A manipulator's clamp holds machined housings of up to 60 kg between two flat jaws. Each jaw has a replaceable pad: an aluminium backing with a soft lining, which is this part.

- Backing: 275 × 128 mm with 4 mm corners, 6 mm thick.
- Six countersunk M6 screws fix the backing to the jaw. They lie 21, 107 and 207 mm from the front end, 50 mm above and below the middle. Their heads, 13.4 mm across, must stay reachable with the lining on.
- Each jaw presses with 1,415 N. Friction alone carries the 589 N weight, with at least three times in hand.
- The parts are dry but may carry traces of oil, and must not be marked.
- 120 a year, plus spares.

Three times 589 N over two faces pressed with 1,415 N each calls for a friction of at least 0.62. Rubber on dry metal gives about 0.7, so the pair holds 2 × 0.7 × 1,415 = 1,981 N, 3.4 times the weight. NBR itself stands the traces of oil, but the grip suffers: they can bring the friction down to about 0.4. The pair then holds 2 × 0.4 × 1,415 = 1,132 N, only 1.9 times the weight and short of the three asked, and a truly oily face would grip less still. To do without wiping, each jaw would have to press with 3 × 589 / (2 × 0.4) = 2,209 N, and it has 1,415 N. So both gripped faces must be wiped free of oil before each lift, which brings back the dry friction and the 3.4 times. The lining can't see to that itself, and a lift without wiping has only the 1.9 times. The rule therefore belongs in the manipulator's operating instructions, and the note in the model below states it too.

The lining covers the whole backing. Spread over 34,000 mm², the force presses at only 0.04 MPa, which is gentle on a finished face. At that pressure 3 mm of rubber is enough to keep the screws and the aluminium off the part.

Six 15 mm holes leave the screw heads open to a key, so a worn pad comes off whole. The sheet is laser-cut and glued to its backing. No mould is needed, and a change of size costs nothing.

CAD program (OpenSCAD, mm):

```openscad
// Jaw lining. Pale rubber: at a friction of 0.7, 1415 N a jaw holds 3.4 times the payload.
//
// Both gripped faces must be wiped free of oil before each lift: traces of oil bring the friction down to about 0.4, which holds only 1.9 times.
//
// x runs forward from the jaw's root: the lining begins at x = 30, and its front end is at x = 305. The glued face is at z = 0.

$fn = 96;

JAW_LONG = 305;
LINING_T = 9;
BACKING_T = 6;
LINING_LONG = 275;
LINING_H = 128;
LINING_SCREWS = [for (x = [98, 198, 284], y = [-50, 50]) [x, y]];

thick = LINING_T - BACKING_T;
hole = 15;
corner_r = 4;
eps = 0.01;

module rounded_rectangle(size, r) {
    offset(r = r)
        square([size.x - 2 * r, size.y - 2 * r], center = true);
}

// Holes right through.
module holes(places, d) {
    for (p = places)
        translate([p.x, p.y, -eps])
            cylinder(d = d, h = thick + 2 * eps);
}

difference() {
    translate([JAW_LONG - LINING_LONG / 2, 0, 0])
        linear_extrude(height = thick)
            rounded_rectangle([LINING_LONG, LINING_H], corner_r);
    holes(LINING_SCREWS, hole);
}
```
